- Carries the rear right motor of a folding quadcopter. Datum: hinge axis, underside of the arm's eye.
- Hinge post 5.4 mm across; a cap limits the eye's height to 7.4 mm.
- Swing 118 degrees, anticlockwise from above to fold. The hull's two stop faces lie below the datum, 2.8 mm deep, at radii 3.8 to 6.4. The open one is 5.4 degrees clockwise of the open arm, the other is 178.8 degrees anticlockwise of that face.
- A non-turning cam, 9.6 mm across, presses down with 21 N. Its two lobes are 0.9 mm high and 18 degrees wide at the tip, with flanks of 25 degrees per mm, and point along mid-swing. At both stops its disc is 6.8 mm up, and it must press the arm home.
- Motor axis 92.5 mm out, face 1.9 mm up; base 17.2 mm, M1.6 threads 6 mm either side, across the arm.
- Thrust 1.45 N; landing knock 9 N upward.
- Propeller sweeps 12 mm up.
- Three 1.2 mm leads run inside to the hull.
- 100,000 a year.

The leads must be laid in from outside, so the arm is a channel open below, in moulded ABS with 1.1 mm walls. A separate cover closes it. The beam is 13 mm wide and 10.8 mm deep, which stays under the propeller. Four ribs, 3 to 3.5 mm deep, stiffen its roof.

The eye's 5.6 mm bore turns on the 5.4 mm post. A well in its top takes the cam, with two crests 70 degrees wide between valleys 1 mm deep. That width leaves the lobes 0.6 mm down a ramp at either stop, so they still push the arm home.

A lug under the eye, 60 degrees wide and 2 mm deep, meets the hull's stops. With the 118 degree swing it fills their 178.8 degrees but for 0.8.

The motor sits in a well 2.2 mm deep that centres its base. The floor has holes for two screws, the shaft's end and the leads. A notch in the eye lets the leads out inboard.

CAD program (CadQuery, mm):

```python
"""Rear right arm. The hinge axis is x = y = 0, and the eye's underside is z = 26.6; u runs along x, from the hinge to the motor."""

import math
import cadquery as cq

THIN = 1.1                      # walls and ribs
SKIN = 1.0                      # floor of the cam's well
DRAFT, SHUT_OFF = 1.0, 3.0      # of walls, and of edges along which the mould's halves shut on each other
CORNER_R, ROOT_R = 0.5, 0.3     # inside corners between walls, and at the roots of ribs and bosses
PILOT_D, CLEAR_D, HEAD_D = 1.3, 1.9, 3.5                    # the holes for 1.7 thread-forming screws
BOSS_D, CUP_D, GRIP = 3.8, 5.4, 1.2                         # boss round a pilot hole, cup round a sunk head, plastic under a head
FOLD, LENGTH, WIDTH, HUB_D = -118, 92.5, 13, 7.6
EYE_LOW, EYE_HIGH = 26.6, 33.8
BEAM_LOW, BEAM_HIGH, BEAM_END = 26.6, 37.4, 36.8            # underside, top at the eye, top at the motor
SEAT_LOW, SEAT_HIGH = 22.4, 30.7
RAMP, SAG, EXIT = (21, 11), (72.5, 76), 220
SEAT_D, STEP_R = 21.2, (18, 20.5)       # motor seat, and the step down to it
ARM_EDGE = 0.7
EYE_BORE = 5.6
CAM_D = 9.6
CAM_SUNK = 0.7
LOBE_IN = 0.6
VALLEY = 1
LOBE_TIP, LOBE_FLANK = 18, 25               # degrees across its tip, and degrees of flank to a millimetre of height
LUG_WAY, LUG_SPAN, LUG_DROP, LUG_R = 335, 60, 2, (4.05, 6.2)    # stop lug under a rear eye
COVER_SCREWS = (32, -14.2)
RIB_PITCH = 12
ARM_RIBS, RIB_DEEP = 4, 4       # their number, and how far they reach below the beam's top at the motor
MOTOR_SUNK, MOTOR_BASE_D, BOLT_R = 2.2, 17.2, 6

MOTOR_Z = SEAT_HIGH - MOTOR_SUNK
TRACK_Z = EYE_HIGH - CAM_SUNK           # the top of the eye's two crests, which the cam's lobes ride over
EYE_ROOF = TRACK_Z - VALLEY - SKIN      # the underside of the cam's well
ROOT_SCREW = COVER_SCREWS[0], BEAM_LOW + 2.7            # u of the cover's screw that goes in from below, and the height at which the bosses meet
STEP_SCREW = LENGTH + COVER_SCREWS[1], SEAT_HIGH - 2.7  # the same for the one that goes in from above, on the step beside the motor


def lean(height, draft=DRAFT):
    """How far a drafted wall leans in over that height."""
    return abs(height) * math.tan(math.radians(draft))


def polar(r, angle):
    return r * math.cos(math.radians(angle)), r * math.sin(math.radians(angle))


def oblong(w, l, x=0):
    return [(x + i * w / 2, j * l / 2) for i, j in ((1, -1), (1, 1), (-1, 1), (-1, -1))]


def sector(r0, r1, a0, a1):
    return [polar(r0, a0), polar(r1, a0), polar(r1, (a0 + a1) / 2), polar(r1, a1), polar(r0, a1)]


def outline(corners, z, inset=0):
    """A closed wire through corners (x, y), anticlockwise, moved in by inset."""
    points = [cq.Vector(x, y, z) for x, y in corners]
    moved = []
    for before, p, after in zip(points[-1:] + points[:-1], points, points[1:] + points[:1]):
        a, b = (p - before).normalized(), (after - p).normalized()
        inward = cq.Vector(-a.y - b.y, a.x + b.x, 0).normalized()
        moved.append(p + inward * (inset / math.cos(a.getAngle(b) / 2)))
    return cq.Wire.makePolygon(moved, close=True)


def stack(*wires):
    return cq.Workplane(obj=cq.Solid.makeLoft(list(wires), True))


def prism(corners, z0, z1, draft=DRAFT):
    """The outline at z0, narrowing toward z1 by the draft."""
    return stack(outline(corners, z0), outline(corners, z1, lean(z1 - z0, draft)))


def peg(d, x, z0, z1, to=None):
    """A boss or a core pin: d across at z0, narrowing toward z1 by the draft, or to that diameter."""
    end = d - 2 * lean(z1 - z0, 0.6) if to is None else to
    return cq.Workplane(obj=cq.Solid.makeCone(d / 2, end / 2, z1 - z0, cq.Vector(x, 0, z0), cq.Vector(0, 0, 1)))


def boss(d, x, tip, root):
    """A boss or a pocket that is d across at its tip and grows toward its root."""
    return peg(d, x, tip, root, to=d + 2 * lean(root - tip, 0.6))


def rod(d, x, z0, z1):
    return cq.Workplane("XY", origin=(x, 0, z0)).circle(d / 2).extrude(z1 - z0)


def arm_keel():
    """All that lies under the arm's bottom line."""
    far = LENGTH + 40
    line = [(-30, EYE_LOW), (SAG[0], BEAM_LOW), (SAG[1], SEAT_LOW), (far, SEAT_LOW)]
    return cq.Workplane("XZ").polyline([*line, (far, -10), (-30, -10)]).close().extrude(40, both=True)


def arm_beam(inset=0):
    """From the eye to the motor's axis, reaching down past the bottom line."""
    low = SEAT_LOW - 2
    r = WIDTH / 2 + lean(BEAM_LOW - low) - inset
    eye_top, top, seat_top = EYE_HIGH - inset, BEAM_HIGH - inset, SEAT_HIGH - inset

    def slot(z, half):
        return (
            cq.Workplane("XY", origin=(0, 0, z))
            .moveTo(0, half)
            .threePointArc((-half, 0), (0, -half))
            .lineTo(LENGTH, -half)
            .lineTo(LENGTH, half)
            .close()
            .val()
        )

    (u0, u1), run = RAMP, top - eye_top + 0.6
    skew = (u0 - u1) * 0.25

    def ramp(shift, z):
        return outline([(-20, -10), (u0 + skew + shift, -10), (u1 - skew + shift / 3, 10), (-20, 10)], z, -inset * 0.7)

    slope = (
        cq.Workplane("XZ")
        .polyline([(u0 + 8, top + 0.01), (LENGTH, BEAM_END - inset - 0.1), (LENGTH + 1, top + 2), (u0 + 8, top + 2)])
        .close()
        .extrude(9, both=True)
    )
    dip = peg(2 * STEP_R[0] + 2.2 * inset, LENGTH, seat_top + 0.2, top + 0.5, to=2 * STEP_R[1] + 2.2 * inset)
    beam = stack(slot(low, r), slot(top, r - lean(top - low)))
    return beam.cut(stack(ramp(0, eye_top), ramp(run, top + 0.1))).cut(slope).cut(dip)


def motor_well(outset=0):
    return boss(MOTOR_BASE_D + 0.3 + 2 * outset, LENGTH, MOTOR_Z - outset, 70)


def arm_skin():
    """Eye, beam and motor seat."""
    beam = (
        arm_beam()
        .cut(boss(SEAT_D + 0.2, LENGTH, SEAT_HIGH - 0.01, 70))
        .edges()
        .filter(lambda edge: edge.Length() > 35 and edge.Center().z > BEAM_END - 0.5)
        .fillet(ARM_EDGE)
    )
    well = motor_well().faces("<Z").edges().fillet(CORNER_R - 0.1)      # it clears the chamfer of the motor's base
    seat = peg(SEAT_D + 0.2, LENGTH, SEAT_LOW - 2, SEAT_HIGH)
    return beam.union(seat).cut(well)


def cam_well():
    """The cam's room in the top of the eye, with two crests between the valleys."""
    tip = abs(FOLD) - LOBE_TIP - 2 * LOBE_FLANK * LOBE_IN
    deep = VALLEY + 0.1
    half = tip / 2 + LOBE_FLANK * deep
    # two opposite teeth along x, tip degrees wide at the track, with helical flanks
    tooth = stack(outline(sector(1.5, 8, -tip / 2, tip / 2), TRACK_Z), outline(sector(1.5, 8, -half, half), TRACK_Z - deep))
    return (
        rod(CAM_D + 0.5, 0, TRACK_Z - VALLEY, EYE_HIGH + 1)
        .cut(tooth)
        .cut(tooth.rotate((0, 0, 0), (0, 0, 1), 180))
    )


def rooted(room, parts):
    """The room inside a moulding, less these ribs or bosses and the radius at their roots."""
    solids = [part.val() for part in parts]
    old = cq.Compound.makeCompound([edge for shape in (room.val(), *solids) for edge in shape.Edges()])

    def is_root(edge):
        return cq.Vertex.makeVertex(*edge.positionAt(0.4).toTuple()).distance(old) > 0.001

    left = cq.Workplane(obj=room.val().cut(*solids).clean())
    return left.edges().filter(is_root).fillet(ROOT_R)


def arm_room():
    """The inside of the channel, under the floors of the cam's and the motor's wells, with the eye's hub, the ribs and the bosses."""
    low, floor = SEAT_LOW - 2, MOTOR_Z - THIN

    def is_corner(edge):
        straight_across = edge.geomType() == "LINE" and abs(edge.tangentAt(0).x) < 0.01
        return min(edge.startPoint().z, edge.endPoint().z) > low + 1 and not straight_across

    room = (
        arm_beam(THIN)
        .cut(motor_well(THIN))
        .cut(boss(20, -4, EYE_ROOF, 70))
        .edges()
        .filter(is_corner)
        .fillet(CORNER_R)
    )
    room = room.union(peg(SEAT_D + 0.2 - 2 * THIN, LENGTH, low, floor).faces(">Z").edges().fillet(CORNER_R))
    parts = [prism(oblong(THIN, 16, COVER_SCREWS[0] + k * RIB_PITCH), BEAM_END - RIB_DEEP, 70, -0.6) for k in range(ARM_RIBS)]
    parts += [boss(d, u, z, 70) for d, (u, z) in ((BOSS_D, ROOT_SCREW), (CUP_D + 0.2, STEP_SCREW), (HUB_D, (0, EYE_LOW)))]
    return rooted(room, parts)


def stop_lug():
    a0, a1 = LUG_WAY - LUG_SPAN / 2, LUG_WAY + LUG_SPAN / 2
    root = prism(sector(3.5, 6.8, a0, a1), EYE_LOW, EYE_HIGH - THIN / 2 - 0.1, -0.6).intersect(arm_beam(THIN / 2))
    (r0, r1), z0, z1 = LUG_R, EYE_LOW - LUG_DROP, EYE_LOW + 0.1
    lug = (
        cq.Workplane("XZ")
        .polyline([(r0, z0), (r1, z0), (r1, z1), (r0, z1)])
        .close()
        .revolve(a1 - a0, (0, 0, 0), (0, 1, 0))
        .rotate((0, 0, 0), (0, 0, 1), a0)
    )
    return root.union(lug)


def make_rear_left_arm():
    """A left arm: a channel that is open below, from the hinge's eye to the motor's seat."""
    arm = arm_skin().cut(arm_room()).cut(arm_keel()).union(stop_lug()).cut(cam_well())

    # the bore for the post, and the notch where the leads leave
    notch = prism(oblong(3.2, 2.6, 6.3), EYE_ROOF - 0.05, EYE_LOW - 1, -SHUT_OFF).rotate((0, 0, 0), (0, 0, 1), EXIT)
    arm = (
        arm.cut(peg(EYE_BORE + 0.02, 0, EYE_LOW - 2, EYE_HIGH + 1))
        .cut(peg(EYE_BORE + 0.7, 0, EYE_LOW - 0.05, EYE_LOW + 0.35, to=EYE_BORE - 0.1))
        .cut(notch)
    )

    # a hole for a thread-forming screw, with a lead-in
    u, z = ROOT_SCREW
    arm = arm.cut(rod(PILOT_D, u, z, z + 4.4)).cut(peg(CLEAR_D, u, z, z + 0.3, to=PILOT_D))

    # a pocket for a screw's head, and the clearance hole
    u, z = STEP_SCREW
    arm = arm.cut(boss(HEAD_D, u, z + GRIP, SEAT_HIGH + 1)).cut(rod(CLEAR_D, u, z - 1, z + GRIP))

    # the motor's bolts, its shaft's end and its leads
    bolts = (
        cq.Workplane("XY", origin=(LENGTH, 0, MOTOR_Z - 2))
        .pushPoints([(0, BOLT_R), (0, -BOLT_R)])
        .circle(CLEAR_D / 2)
        .extrude(3)
    )
    return (
        arm.cut(bolts)
        .cut(rod(4, LENGTH, MOTOR_Z - 2, MOTOR_Z + 1))
        .cut(rod(2.8, LENGTH - 6.6, MOTOR_Z - 2, MOTOR_Z + 1))
    )


result = make_rear_left_arm().mirror("XZ")
```
